This plate carries one end of a crankshaft under a walking chair's hollow side beam, and two fixed leg pivots. Take the crank axis as datum.

- The beam's flat side runs from 10 to 40 mm above the axis. Two M6 cross bolts pass through it, 50 mm either side and 32 mm up.
- The whole crank unit must shift 5 mm each way along the beam to tension a chain.
- The bearing is 32 mm outside and 9 mm wide, with a snap ring.
- The pivots have M10 tails, 66.5 mm either side and 8.5 mm below the axis.

A foot pushes up with 770 N, 39 mm outside the plate's outer face, and skids sideways with 230 N at the floor, 180 mm below the axis. Use is indoors and dry. We need 80 a year.

The plate must hold a bearing and two pivots in exact relation, yet slide on the beam. I laser-cut it from 6 mm 7075-T6, bore the bearing seat on the mill and drill the pivot holes in a jig.

The worst section runs through the beam bolts. Upward and sideways loads together give 770 × 42 + 230 × 212 mm, about 81 N m. The bolts' slots and an opening between them leave some 67 mm of width, a modulus of 400 mm³. That is about 200 MPa if this plate takes everything, against a yield near 480.

The beam bolts run in slots 6.3 mm wide with centres 10 mm apart, which gives the 5 mm each way. The seat is 31.98 mm for a press fit, chamfered 0.5 mm to start the bearing; the snap ring sets its depth. 8 mm of metal stays below the bearing. Small lobes reach out round the 10.1 mm pivot holes.

The part in build123d (millimetres):

```python
"""Side plate."""

from collections import namedtuple
from functools import cache
from build123d import *

RAIL_Z = 190
SIDE_BOLT_Z = RAIL_Z + 22
CRANK_Z = 180
BEARING_D = 32
BEARING_FIT = 0.02
LEAD_IN = 0.5
PLATE_T, PLATE_HALF, PLATE_UP, PLATE_DOWN, PLATE_LOBE, PLATE_BOLT_X, TENSION = 6, 70, 40, 24, 14, 50, 5
PIVOT_X = 66.5
PIVOT_DOWN = 8.5
PITCH = {3: 0.5, 4: 0.7, 5: 0.8, 6: 1, 8: 1.25, 10: 1.5, 12: 1.5, 16: 1}
Z = Vector(0, 0, 1)
BOTH = (-1, 1)
Bore = namedtuple("Bore", "at along d depth kind sink blind", defaults=("drill", 0, False))


def toward(point, direction):
    """A place whose z axis runs along direction."""
    return Plane(origin=point, z_dir=direction).location


def whole(half):
    """An outline that starts and ends on its line of symmetry, with its mirror image."""
    ends = [p for p, q in ((half[0], half[1]), (half[-1], half[-2])) if p[1] == q[1]]
    return [p for p in half if p not in ends] + [(-u, v) for u, v in half[-2:0:-1]]


def outline(points, radius=0):
    """A face through these corners, which are rounded."""
    with BuildSketch() as sketch:
        points = [Vector(p) for p in points]
        turn = sum(a.cross(b).Z for a, b in zip(points, points[1:] + points[:1]))
        Polygon(*(points if turn > 0 else points[::-1]), align=None)
        if radius:
            fillet(sketch.vertices(), radius)
    return sketch.sketch


def drills(holes):
    """What a list of holes takes away. A blind thread's core hole runs three pitches further."""
    cuts = []
    for hole in holes:
        r, depth = hole.d / 2, hole.depth
        lead = 0 if hole.kind == "blind tap" else 1
        profile = [(0, -lead), (r, -lead), (r, depth)]
        if hole.sink:
            profile[:2] = [(0, -1), (hole.sink / 2, -1), (hole.sink / 2, 0), (r, hole.sink / 2 - r)]
        if hole.kind == "blind tap":
            core, end = r - PITCH[hole.d] / 2, depth + 3 * PITCH[hole.d]
            profile += [(core, depth), (core, end), (0, end + 0.6 * core)]
        else:
            profile += [(0, depth + 0.6 * r * hole.blind)]
        cuts.append(toward(hole.at, hole.along) * turned(tuple(profile)))
    return cuts


@cache
def turned(profile):
    """A profile of (radius, z), revolved about z."""
    with BuildPart() as part:
        with BuildSketch(Plane.XZ):
            add(outline(profile))
        revolve(axis=Axis.Z)
    return part.part


def down(points, top, d, kind="drill", depth=None):
    """Holes from a piece's top face."""
    return [Bore((p[0], p[1], top), -Z, d, depth or top, kind) for p in map(tuple, points)]


BOLT_UP = SIDE_BOLT_Z - CRANK_Z
BEARING_SEAT = Bore((0, 0, PLATE_T), -Z, BEARING_D - BEARING_FIT, PLATE_T, "ream", BEARING_D + 2 * LEAD_IN)
SIDE_PLATE_HOLES = down([(s * PIVOT_X, -PIVOT_DOWN) for s in BOTH], PLATE_T, 10.1)


def side_plate_face():
    with BuildSketch() as sketch:
        lobe = [(PIVOT_X + PLATE_LOBE, s * PLATE_LOBE / 2 - PIVOT_DOWN) for s in (1, -1)]
        add(outline(whole([(0, PLATE_UP), (PLATE_HALF - 4, PLATE_UP), (PLATE_HALF - 4, RAIL_Z - CRANK_Z), *lobe, (PIVOT_X + 5, -PLATE_DOWN), (0, -PLATE_DOWN)]), 6))
        with Locations(*[(s * PLATE_BOLT_X, BOLT_UP) for s in BOTH]):
            SlotCenterToCenter(2 * TENSION, 6.3, mode=Mode.SUBTRACT)
        with Locations((0, BOLT_UP - 2)):
            SlotOverall(34, 6, mode=Mode.SUBTRACT)
        with Locations(*[(s * 35, -6) for s in BOTH]):
            Circle(7, mode=Mode.SUBTRACT)
    return sketch.sketch


face = side_plate_face()
t = PLATE_T
holes = [BEARING_SEAT, *SIDE_PLATE_HOLES]

with BuildPart() as part:
    extrude(face, t, dir=Z)
    if holes:
        add(drills(holes), mode=Mode.SUBTRACT)

result = part.part
```
